One end of a heavy cradle hangs on a turning disc through this part. It must pass load and torque although disc and cradle are never quite in line.

Datum: the disc's front face and axis.
- On the disc: a flange 160 mm across, 14 high; two dogs at 90 and 270 degrees, 200 mm from the axis, 59.88 mm across their flanks, 60 long, 30 high; ribs from radius 270 outward.
- On the axis: a spherical bearing, outside 90, outer ring 36 wide, centred at 47 mm.
- The cradle's cheek lies at 103 mm. Its M20 screws stand on radius 215 at every 45 degrees except 90, its two 20 mm dowels at 22.5 and 157.5 degrees.
- Load 51 kN across the axis; torque 7.8 kN m, 11.7 at peak.
- The bearing must be replaceable, and the dowels removable.
- Four a year.

Two jobs share one ring: the bearing carries the weight, and slots take the torque, 7.8 kN m / 0.4 m = 19.5 kN on each dog. It is flame-cut from S355 and milled from both sides.

At 95 mm thick it lies on the cheek and leaves 8 mm to the disc, room to swivel. The diameter of 520 stays 10 mm inside the ribs.

Recesses of 170 mm from both faces clear the flange and give access to the bearing, and leave a web 52 mm thick. The seat is bored to 89.98 for a press fit, from the cheek's side, against a shoulder; a circlip groove closes it. Pressure is 51,000 / (90 x 36) = 16 MPa.

The slots are 60.12 wide, which lets the dogs slide, and 84 long. They are 30 deep, where the dogs reach 22 in.

Seven M20 threads, 35 deep, stay clear of the slots behind them. Holes of 9 mm behind the dowels let them be driven out.

CAD program (CadQuery, mm):

```python
"""Coupling ring. Its z starts at its face toward the disc, 8 in front of the disc's face, and runs toward the cheek."""

import math
import cadquery as cq

PITCH = {3: 0.5, 4: 0.7, 5: 0.8, 6: 1, 8: 1.25, 10: 1.5, 12: 1.75, 16: 2, 20: 2.5, 24: 3}
CORE = {3: 2.5, 4: 3.3, 5: 4.2, 6: 5, 8: 6.8, 10: 8.5, 12: 10.2, 16: 14, 20: 17.5, 24: 21}
CLEAR = {3: 3.4, 4: 4.5, 5: 5.5, 6: 6.6, 8: 9, 10: 11, 12: 13.5, 16: 17.5, 20: 22, 24: 25}
LEAD_IN = 0.5
DRILL_POINT = 0.3  # length of a drill's point, over its diameter
DOWEL_TIGHT = 0.02
SEAT_SINK = 3
SEAT_R = 10
RUN_OUT = 3  # pitches of core hole under a blind thread


def polar(radius, angle):
    return radius * math.cos(math.radians(angle)), radius * math.sin(math.radians(angle))


PLATE_T = 40
RING_H = 56
RING_Z = PLATE_T - SEAT_SINK
DISC_T = 27
DISC_Z = RING_Z + RING_H
COUPLING_OD, COUPLING_T, COUPLING_GAP = 520, 95, 8
COUPLING_Z = DISC_Z + DISC_T + COUPLING_GAP
COUPLING_BOLTS, COUPLING_THREAD = [polar(215, a) for a in range(135, 406, 45)], 35
COUPLING_DOWELS = [polar(215, a) for a in (22.5, 157.5)]
COUPLING_DOWEL_D = 20
PIVOT_OD = 90
PIVOT_B = 44
PIVOT_C = 36
SUPPORT_T = 3
FLOAT = 2 * SUPPORT_T
TRUNNION_SINK = 6
TRUNNION_SHOULDER = 25
TRUNNION_Z = DISC_Z + DISC_T - TRUNNION_SINK
PIVOT_Z = TRUNNION_Z + TRUNNION_SHOULDER + FLOAT + PIVOT_B / 2
PIVOT_FLOOR, PIVOT_SHOULDER_D, PIVOT_SEAT = PIVOT_Z - PIVOT_C / 2 - COUPLING_Z, 82, PIVOT_OD - 0.02  # M7
BORE_GROOVE_D = 93.5
BORE_GROOVE_W = 3.15
COUPLING_ROOM_D, COUPLING_WEB = 170, (15, 67)  # recesses from both sides leave this web for the bearing
DOG_W = 60
DOG_SLOT_L = 84
DOGS = [(0, -200), (0, 200)]
DOG_SEAT_PLAY, DOG_SLOT_PLAY = 0.12, 0.24  # a dog is screwed fast in the disc's seat, and slides in the coupling ring's slot
DOG_FLANKS = DOG_W - DOG_SEAT_PLAY
DOG_SLOT_W, DOG_SLOT = DOG_FLANKS + DOG_SLOT_PLAY, 30


def turned(profile):
    """A turned piece from its half section, as (diameter, z)."""
    return cq.Workplane("XZ").polyline([(d / 2, z) for d, z in profile]).close().revolve(360, (0, 0), (0, 1))


def reamer_pilot(d):
    """The stock drill that goes ahead of a reamer."""
    return round(2 * d) / 2 - (0.2 if d < 13 else 0.5)


def dowel_bore(d, face, inward, depth):
    """A blind reamed hole that ends in its drill's point; as (diameter, z)."""
    drill = reamer_pilot(d)
    return [(size, face + inward * z) for size, z in ((0, 0), (d, 0), (d, depth), (drill, depth), (0, depth + DRILL_POINT * drill))]


low, high = COUPLING_WEB
ring = turned([(COUPLING_OD, 0), (COUPLING_ROOM_D, 0), (COUPLING_ROOM_D, low), (PIVOT_SHOULDER_D, low),
               (PIVOT_SHOULDER_D, PIVOT_FLOOR), (PIVOT_SEAT, PIVOT_FLOOR), (PIVOT_SEAT, high - LEAD_IN),
               (PIVOT_SEAT + 2 * LEAD_IN, high), (COUPLING_ROOM_D, high), (COUPLING_ROOM_D, COUPLING_T),
               (COUPLING_OD, COUPLING_T)])

groove = cq.Workplane("XY", origin=(0, 0, PIVOT_FLOOR + PIVOT_C)).circle(BORE_GROOVE_D / 2).extrude(BORE_GROOVE_W)
ring = ring.cut(groove)

slots = cq.Workplane("XY").pushPoints(DOGS).rect(DOG_SLOT_W, DOG_SLOT_L).extrude(DOG_SLOT).edges("|Z").fillet(SEAT_R)
ring = ring.cut(slots)

# tapped holes, with the core hole under them
ring = (
    ring.faces(">Z").workplane(origin=(0, 0, COUPLING_T))
    .pushPoints(COUPLING_BOLTS).hole(CORE[20], COUPLING_THREAD + RUN_OUT * PITCH[20])
    .pushPoints(COUPLING_BOLTS).hole(20, COUPLING_THREAD)
)

dowel = turned(dowel_bore(COUPLING_DOWEL_D - DOWEL_TIGHT, COUPLING_T, -1, COUPLING_THREAD))
for x, y in COUPLING_DOWELS:
    ring = ring.cut(dowel.translate((x, y, 0)))
drive_holes = cq.Workplane("XY").pushPoints(COUPLING_DOWELS).circle(CLEAR[8] / 2).extrude(COUPLING_T)
ring = ring.cut(drive_holes)  # to drive the dowels out

result = ring
```
